- Links a robot's last gear unit to the steel disc that carries the gripper. Datum: the gear unit's output face, pointing down.
- Gear unit: a 70 mm pilot bore 5 deep, six M12 threads on a 130 circle from 15°, and a 10 mm pin at 45° on that circle. Its fixed case, 244 across, ends 4 mm above the datum. An O-ring 90 x 3 in the output face seals against the hub, round the pilot.
- Tool disc: 200 across and 20 thick. Its lower face lies 54 mm below the datum, with 8 mm standing free.
- The same screws and pin pass through disc and hub.
- Zeroing gauge: one of its 8 mm pins enters the hub's rim, 8 deep, at -78.75° and 20 mm below the datum.
- Old grease comes out of the gear unit's middle and must be let off here.
- Load: 180 kg hanging, 1,350 N m of peak torque.
- Low mass matters. 400 a year.

The hub is a spacer that must keep two centres in line. A 70 mm pilot enters the gear unit, and a 200 mm recess 12 deep takes the tool disc. With a length of 46, the disc stands 8 proud and its face comes to 54.

The screws clamp the hub between two steel faces, and the torque asks only 1,350 / 0.065 / 6 = 3.5 kN at each. Aluminium 6061-T6 is enough and saves mass at the arm's end. It is turned, then drilled in a jig.

At 224 across it leaves a 12 mm rim round the disc and stays inside the gear case. A blind pocket, 60 across, catches the old grease and keeps 12 mm of metal over the disc. A plugged port leads from it to the rim, so the grease is let off without removing the tool.

CAD program (build123d, mm):

```python
"""Output hub, drawn upside down: z = 0 is the gear unit's output face, and z runs from it toward the tool disc, which is down on the robot.

The tables hold the robot's other turned pieces too; only the hub is built here.
"""

import math
from collections import namedtuple
from functools import cache
from build123d import *

FLANGE_DROP = 265
LEAD = 1  # lead-in chamfer of seats
DOWEL = (10, 24)
GAUGE_HOLE = (8, 8)  # one on each side of a joint: the two pins of the zeroing gauge go in when the axis is at zero
GAUGE_ANGLES = {1: 90, 2: 80, 3: 165, 4: 78.75}
PORT_D = 10
PORT_PITCH = 1
PORT_THREAD = 10
PIN_D, PIN_HALF, PIN_PLAY = 65, 108, 0.03
PIN_HEAD, PIN_CIRCLE, PIN_SCREWS, PULLER_THREAD = (72, 7), 40, 3, (16, 24)
BEARING_FIT = 0.02
SHIM = (90, 0.5)
BEARING_D, BEARING_W = 100, 27
LUG_HALF = 59
EAR_OUT = 112
SPACER_D = 75
CAP_D, CAP_T, CAP_RECESS, CAP_CIRCLE, CAP_SCREWS = 146, 10, 5, 122, 4
STUB_D, STUB_SHOULDER_D, JOURNAL_D, END_THREAD = 50, 44, 35, (10, 24)
EYE_BEARING_D, EYE_BEARING_W, WASHER_T = 72, 27, 8
HORN_IN = 95
HORN_OUT = 135
ROD_PLANE, ROD_FACE, ROD_LIP = 165, 20, 15
ROD_FLANGE_D, ROD_FLANGE_T, ROD_FLANGE_CIRCLE = 94, 8, 76
ROD_CAP_D, ROD_CAP_T, ROD_CAP_CIRCLE = 100, 8, 85
SPRING_PLANE = 190
SPRING_BOSS = 112
STUB_DEPTH = 70
COLLAR = (86, 46)
COLLAR_CIRCLE, COLLAR_SCREWS = 68, 4
COLLAR_THREAD = (8, 20)
STUB_FILLET = 3
EYE_SEAT = -EYE_BEARING_W / 2
Frame = namedtuple("Frame", "side flange front middle rear cap length box spigot circle screw shaft reach key end_screw ring hub")
MAIN = Frame(side=200, flange=22, front=90, middle=190, rear=288, cap=92, length=324, box=(140, 36, 130, 256),
             spigot=114.3, circle=200, screw=12, shaft=35, reach=79, key=(10, 8, 50), end_screw=10, ring=130, hub=55)
SHAFT_SHOULDER = 4
CARRIER_1 = 215
MODULE, CENTRE_TEETH, IDLER_TEETH, PINION_TEETH = 3, 80, 44, 22
GEAR_BOTTOM = 408
GEAR_W = 28
SLEEVE_D, SLEEVE_CIRCLE, SLEEVE_BEARING = 130, 160, (165, 440, 18)  # bearing 6826: outside, bottom, width
IDLER_SEAT, IDLER_SHAFT_D, IDLER_BEARING_D, IDLER_BEARING_W = 448, 25, 52, 15
DECK, MOTOR_1_SEAT = 490, 510
TUBE_D = 100
TUBE_BORE = 88.9
TUBE_BOTTOM = 197
PINION_SEAL = (75, 100, 10)
PINION_COLLAR_L = 26
DOG_D = 50
DOG_PLAY = 0.05
DOG_L = 128
DOG_SINK = (26, 18)
CARRIER_4 = -211
HUB_D, FLANGE_T, HUB_CIRCLE, HUB_POCKET = 224, 20, 130, (60, 22)
FLANGE_DOWEL = (10, 60)  # slotted, ISO 8752: it clocks carrier, hub and flange
FLANGE_D, FLANGE_PROUD, TOOL_CIRCLE, TOOL_BORE = 200, 8, 160, 100  # ISO 9409-1-160-11-M12: rim h8, bore H8
PITCH = {3: 0.5, 4: 0.7, 5: 0.8, 6: 1, 8: 1.25, 10: 1.5, 12: 1.75, 16: 2, 20: 2.5, 24: 3}
TAP_DRILL = {4: 3.3, 5: 4.2, 6: 5, 8: 6.8, 10: 8.5, 12: 10.2, 16: 14, 20: 17.5, 24: 21}
CLEARANCE = {4: 4.5, 5: 5.5, 6: 6.6, 8: 9, 10: 11, 12: 13.5, 16: 17.5, 20: 22}
COUNTERSINK = 2.24  # ISO 10642, times the thread
UP, DOWN = Vector(0, 0, 1), Vector(0, 0, -1)


def polar(radius, angle, about=(0, 0)):
    return about[0] + radius * math.cos(math.radians(angle)), about[1] + radius * math.sin(math.radians(angle))


def ring(diameter, count, start=0, about=(0, 0)):
    return [polar(diameter / 2, start + 360 * k / count, about) for k in range(count)]


def corners(x, y):
    return [(x, y), (-x, y), (-x, -y), (x, -y)]


def shifted(point, by, turn=0):
    """point + by, with by first turned."""
    return polar(math.hypot(*by), math.degrees(math.atan2(by[1], by[0])) + turn, point)


def on_rim(radius, angle, z, about=(0, 0)):
    """The plane that touches a round wall."""
    return Plane((*polar(radius, angle, about), z), x_dir=UP, z_dir=(*polar(1, angle), 0))


def turned(profile, rounds=(), on=Plane.XY):
    """A solid of revolution from its half section (r, z); rounds: (index of a corner, radius)."""
    with BuildPart() as body:
        with BuildSketch(Plane.XZ) as section:
            with BuildLine():
                Polyline(*profile, close=True)
            make_face()
            for k, radius in rounds:
                fillet(section.vertices().sort_by_distance(profile[k])[0], radius)
        revolve(axis=Axis.Z)
    return body.part.moved(on.location)


def prism(points, z0, z1, radius=0, on=Plane.XY):
    with BuildPart() as body:
        with BuildSketch(on.offset(z0)):
            with BuildLine():
                FilletPolyline(*points, radius=radius, close=True) if radius else Polyline(*points, close=True)
            make_face()
        extrude(amount=z1 - z0, dir=on.z_dir)
    return body.part


Seat = namedtuple("Seat", "at way d depth fit lead", defaults=[False, LEAD])
Flat = namedtuple("Flat", "at way d depth width turn", defaults=[0, 0])
Hole = namedtuple("Hole", "at way d depth tap thread sink reamed pitch", defaults=[0, 0, 0, False, 0])


def tapped(at, way, size, length):
    return Hole(Vector(at), Vector(way), TAP_DRILL[size], length + 3 * PITCH[size], size, length)


def through(at, way, d, length, sink=0):
    return Hole(Vector(at), Vector(way), d, length, sink=sink)


def tapped_through(at, way, size, length):
    return Hole(Vector(at), Vector(way), TAP_DRILL[size], length + 4 * PITCH[size], size, length + 2 * PITCH[size])


def dowel_hole(at, way, d=DOWEL[0], depth=DOWEL[1] / 2 + 1):
    return Hole(Vector(at), Vector(way), d, depth, reamed=True)


def gauge_hole(rim):
    return dowel_hole(rim.origin, -rim.z_dir, *GAUGE_HOLE)


def plug_port(mouth, depth):
    """Drilled in from a plane; only its mouth is tapped, for a taper plug."""
    return Hole(mouth.origin, -mouth.z_dir, PORT_D - PORT_PITCH, depth, PORT_D, PORT_THREAD, pitch=PORT_PITCH)


@cache
def seat_cutter(d, depth, fit, lead):
    r = d / 2
    mouth = [(r, depth - lead), (r + lead, depth), (0, depth)] if fit else [(r, depth), (0, depth)]
    return turned([(0, 0), (r, 0), *mouth])


def flat_cutter(d, depth, width, turn):
    return prism([shifted((0, 0), p, turn) for p in corners(d / 2, (width or d) / 2)], 0, depth)


@cache
def hole_cutter(d, depth, tap, thread, sink, *_):
    r = d / 2
    mouth = [(tap / 2, -2), (tap / 2, thread), (r, thread)] if tap else [(sink / 2, -2), (sink / 2, 0), (r, sink / 2 - r)] if sink else [(r, -2)]
    return turned([(0, -2), *mouth, (r, depth), (0, depth + r * math.tan(math.radians(31)))])


def cutters(features):
    return [{Seat: seat_cutter, Flat: flat_cutter, Hole: hole_cutter}[type(f)](*f[2:]).moved(Plane(f.at, z_dir=f.way).location) for f in features]


def machined(blank, seats, holes):
    with BuildPart() as piece:
        add(blank)
        for features in (seats, holes):
            if features:
                add(cutters(features), mode=Mode.SUBTRACT)
    return piece.part


def drilled_end(z, size, length):
    """The bore points of a tapped hole that goes down from z."""
    r, depth = TAP_DRILL[size] / 2, length + 3 * PITCH[size]
    return [(size / 2, z), (size / 2, z - length), (r, z - length), (r, z - depth), (0, z - depth - r * math.tan(math.radians(31)))]


def barrel(r, z0, z1, edge=LEAD):
    return [(r - edge, z0), (r, z0 + edge), (r, z1 - edge), (r - edge, z1)]


def bore(r, z0, z1, edge=0.5):
    return [(r + edge, z1), (r, z1 - edge), (r, z0 + edge), (r + edge, z0)]


def stub(shoulder):
    """The journal for a bearing 3207, from its shoulder up."""
    end = shoulder + EYE_BEARING_W - 0.5
    return [(STUB_SHOULDER_D / 2, shoulder), (JOURNAL_D / 2, shoulder), (JOURNAL_D / 2, end - LEAD), (JOURNAL_D / 2 - LEAD, end)], end


def cap(d, thickness, seat_d, spigot, recess_d, recess):
    """A bearing cap that lies on z = 0, with a spigot that bears on the outer ring."""
    r = seat_d / 2 - 0.02
    return [(r - 0.5, -spigot), (r, 0.5 - spigot), (r, 0), (d / 2, 0), (d / 2, thickness - 2), (d / 2 - 2, thickness)], [(0, thickness), (0, recess), (recess_d / 2, recess), (recess_d / 2, -spigot)]


def gear_radius(teeth):
    return MODULE * (teeth + 2) / 2


SPACER_END, PIN_TIP, PIN_TOP = PIN_HALF - BEARING_W, 0.5 - PIN_HALF, PIN_HALF + PIN_HEAD[1]
CAP_SPIGOT, SPRING_STUB_D, GEAR_BORE = EAR_OUT - PIN_HALF - SHIM[1], STUB_D - 0.02, SLEEVE_D + 2 * BEARING_FIT
ROD_SHOULDER, SPRING_SHOULDER = ROD_PLANE - ROD_LIP - HORN_IN, SPRING_PLANE + EYE_SEAT - SPRING_BOSS
ROD_JOURNAL, ROD_PIN_END = stub(ROD_SHOULDER)
SPRING_JOURNAL, SPRING_PIN_END = stub(SPRING_SHOULDER)
IDLER_BOTTOM, IDLER_BORE = GEAR_BOTTOM - 3, IDLER_BEARING_D - BEARING_FIT
IDLER_STACK = IDLER_BOTTOM + 2 * IDLER_BEARING_W
PINION_TOP, PINION_END = GEAR_BOTTOM + GEAR_W + 2 - MOTOR_1_SEAT, GEAR_BOTTOM - 2 - MOTOR_1_SEAT
HUB_L, HUB_PILOT_D, FLANGE_SEAT = CARRIER_4 + FLANGE_DROP - FLANGE_PROUD, 70, CARRIER_4 + FLANGE_DROP - FLANGE_T
TUBE_TOP, TUBE_NECK, STUB_L = DECK - 1, DECK - 32, STUB_DEPTH - 2
SECTIONS = {
    "Pivot pin": ([*barrel((PIN_D - PIN_PLAY) / 2, PIN_TIP, PIN_HALF)[:2], ((PIN_D - PIN_PLAY) / 2, PIN_HALF), *barrel(PIN_HEAD[0] / 2, PIN_HALF, PIN_TOP, 0.5)], [*drilled_end(PIN_TOP, *PULLER_THREAD), (0, PIN_TIP)]),
    "Pin plate": (barrel(PIN_HEAD[0] / 2, 0, PIN_HEAD[1], 0.5), [(0, PIN_HEAD[1]), (0, 0)]),
    "Pivot spacer": (barrel(SPACER_D / 2, LUG_HALF, SPACER_END), bore(PIN_D / 2 + 0.05, LUG_HALF, SPACER_END)),
    "Pivot cap": cap(CAP_D, CAP_T, BEARING_D, CAP_SPIGOT, SHIM[0], CAP_RECESS),
    "Rod cap": cap(ROD_CAP_D, ROD_CAP_T, EYE_BEARING_D, ROD_FACE + ROD_LIP - EYE_BEARING_W, EYE_BEARING_D - 9, 3),
    "Rod pin": ([(ROD_FLANGE_D / 2 - LEAD, -ROD_FLANGE_T), (ROD_FLANGE_D / 2, LEAD - ROD_FLANGE_T), (ROD_FLANGE_D / 2, 0), (STUB_D / 2 - 0.01, 0), (STUB_D / 2 - 0.01, HORN_OUT - HORN_IN - 3),
                 (STUB_SHOULDER_D / 2, HORN_OUT - HORN_IN), *ROD_JOURNAL], [*drilled_end(ROD_PIN_END, *END_THREAD), (0, -ROD_FLANGE_T)]),
    "Spring pin": ([(STUB_D / 2 - LEAD, -STUB_L), (SPRING_STUB_D / 2, LEAD - STUB_L), (SPRING_STUB_D / 2, 0), *barrel(COLLAR[0] / 2, 0, COLLAR[1]), (STUB_SHOULDER_D / 2, COLLAR[1]), *SPRING_JOURNAL], [*drilled_end(SPRING_PIN_END, *END_THREAD), (0, -STUB_L)]),
    "End washer": (barrel(STUB_SHOULDER_D / 2, 0, WASHER_T, 0.5), [(5 * COUNTERSINK, WASHER_T), (CLEARANCE[10] / 2, WASHER_T - 5 * COUNTERSINK + CLEARANCE[10] / 2), (CLEARANCE[10] / 2, 0)]),
    "Stop dog": (barrel((DOG_D - DOG_PLAY) / 2, 0, DOG_L), [(DOG_SINK[0] / 2, DOG_L), (DOG_SINK[0] / 2, DOG_L - DOG_SINK[1]), (CLEARANCE[16] / 2, DOG_L - DOG_SINK[1]), (CLEARANCE[16] / 2, 0)]),
    "Cable tube": ([(TUBE_D / 2 - LEAD, TUBE_BOTTOM), (TUBE_D / 2, TUBE_BOTTOM + LEAD), (TUBE_D / 2, CARRIER_1), (52, CARRIER_1), (52, TUBE_NECK - 2), (TUBE_D / 2, TUBE_NECK), (TUBE_D / 2, TUBE_TOP - LEAD), (TUBE_D / 2 - LEAD, TUBE_TOP)],
                   bore(TUBE_BORE / 2, TUBE_BOTTOM, TUBE_TOP, 2)),
    "Idler shaft": ([(15.5, IDLER_BOTTOM - 6), (16, IDLER_BOTTOM - 5.5), (16, IDLER_BOTTOM), (IDLER_SHAFT_D / 2 - 0.005, IDLER_BOTTOM), (IDLER_SHAFT_D / 2 - 0.005, IDLER_SEAT + 10), (IDLER_SHAFT_D / 2 - LEAD, IDLER_SEAT + 11)],
                    [(CLEARANCE[12] / 2, IDLER_SEAT + 11), (CLEARANCE[12] / 2, IDLER_BOTTOM - 6)]),
    "Idler spacer": (barrel(16, IDLER_STACK, IDLER_SEAT, 0.5), bore(IDLER_SHAFT_D / 2 + 0.05, IDLER_STACK, IDLER_SEAT)),
    "Idler gear": (barrel(gear_radius(IDLER_TEETH), IDLER_BOTTOM, IDLER_STACK + 4, 0.3),
                   [(23, IDLER_STACK + 4), (23, IDLER_STACK), (IDLER_BORE / 2, IDLER_STACK), (IDLER_BORE / 2, IDLER_BOTTOM + LEAD), (IDLER_BEARING_D / 2 + LEAD, IDLER_BOTTOM)]),
    "Centre gear": ([*barrel(gear_radius(CENTRE_TEETH), GEAR_BOTTOM, GEAR_BOTTOM + GEAR_W, 0.3), (70, GEAR_BOTTOM + GEAR_W), (70, SLEEVE_BEARING[1])], bore(GEAR_BORE / 2, GEAR_BOTTOM, SLEEVE_BEARING[1], LEAD)),
    "Pinion": ([*barrel(gear_radius(PINION_TEETH), PINION_END, PINION_TOP, 0.3), (MAIN.hub / 2, PINION_TOP), (MAIN.hub / 2, -PINION_COLLAR_L), (PINION_SEAL[0] / 2 - 2, -PINION_COLLAR_L), (PINION_SEAL[0] / 2, 5 - PINION_COLLAR_L),
                *barrel(PINION_SEAL[0] / 2, -PINION_COLLAR_L, -SHAFT_SHOULDER - 0.5)[2:], (MAIN.shaft / 2 + 3.5, -SHAFT_SHOULDER - 0.5), (MAIN.shaft / 2 + 3.5, -SHAFT_SHOULDER)], bore(MAIN.shaft / 2, PINION_END, -SHAFT_SHOULDER)),
    "Output hub": ([(HUB_PILOT_D / 2 - LEAD, -4), (HUB_PILOT_D / 2 - 0.01, LEAD - 4), (HUB_PILOT_D / 2 - 0.01, 0), *barrel(HUB_D / 2, 0, HUB_L)],
                   [(FLANGE_D / 2 + LEAD, HUB_L), (FLANGE_D / 2, HUB_L - LEAD), (FLANGE_D / 2, FLANGE_SEAT), (0, FLANGE_SEAT), (0, HUB_POCKET[1]), (HUB_POCKET[0] / 2, HUB_POCKET[1]), (HUB_POCKET[0] / 2, -4)]),
    "Tool flange": (barrel(FLANGE_D / 2 - 0.035, 0, FLANGE_T), [(TOOL_BORE / 2 + LEAD, FLANGE_T), (TOOL_BORE / 2, FLANGE_T - LEAD), (TOOL_BORE / 2, FLANGE_T - 8), (22, FLANGE_T - 8), (22, 0)]),
}
FILLETS = {"Spring pin": [(2, STUB_FILLET)]}  # the corner of the section, and its radius
HUB_SCREWS, HUB_DOWEL = ring(HUB_CIRCLE, 6, 15), polar(HUB_CIRCLE / 2, 45)
COLLAR_HOLES = ring(COLLAR_CIRCLE, COLLAR_SCREWS, 45)
TOOL_HOLES, HUB_OUTLET = ring(TOOL_CIRCLE, 12), on_rim(HUB_D / 2, -15, 12)
HOLES = {
    "Pivot pin": [tapped((*p, PIN_TIP), UP, 10, 26) for p in ring(PIN_CIRCLE, PIN_SCREWS)],
    "Pin plate": [through((*p, PIN_HEAD[1]), DOWN, CLEARANCE[10], PIN_HEAD[1] + 1, 10 * COUNTERSINK) for p in ring(PIN_CIRCLE, PIN_SCREWS)],
    "Pivot cap": [through((*p, CAP_T), DOWN, CLEARANCE[8], CAP_T + 1, 8 * COUNTERSINK) for p in ring(CAP_CIRCLE, CAP_SCREWS, 45)],
    "Rod cap": [through((*p, ROD_CAP_T), DOWN, CLEARANCE[6], ROD_CAP_T + 1) for p in ring(ROD_CAP_CIRCLE, 4, 45)],
    "Rod pin": [through((*p, -ROD_FLANGE_T), UP, CLEARANCE[8], ROD_FLANGE_T + 1) for p in ring(ROD_FLANGE_CIRCLE, 6)],
    "Spring pin": [through((*p, COLLAR[1]), DOWN, CLEARANCE[COLLAR_THREAD[0]], COLLAR[1] + 1) for p in COLLAR_HOLES],
    "Centre gear": [through((*p, GEAR_BOTTOM + GEAR_W), DOWN, CLEARANCE[8], GEAR_W + 1, 8 * COUNTERSINK) for p in ring(SLEEVE_CIRCLE, 6)],
    "Output hub": [*[through((*p, FLANGE_SEAT), DOWN, CLEARANCE[12], FLANGE_SEAT + 1) for p in HUB_SCREWS], dowel_hole((*HUB_DOWEL, 0), UP, depth=FLANGE_SEAT + 1),
                   plug_port(HUB_OUTLET, (HUB_D - HUB_POCKET[0]) / 2 + 2), gauge_hole(on_rim(HUB_D / 2, -GAUGE_ANGLES[4], 20))],
    "Tool flange": [*[through((*p, FLANGE_T), DOWN, CLEARANCE[12], FLANGE_T + 1) for p in HUB_SCREWS], *[tapped_through((*p, FLANGE_T), DOWN, 12, FLANGE_T) for p in TOOL_HOLES[1:]],
                    *[dowel_hole((*p, FLANGE_T), DOWN, d, FLANGE_T + 1) for p, d in ((TOOL_HOLES[0], 12), (HUB_DOWEL, FLANGE_DOWEL[0]))]],
}
name = "Output hub"
seats = ()

outside, inside = SECTIONS[name]

result = machined(turned(outside + inside, FILLETS.get(name, ())), seats, HOLES.get(name, []))
```
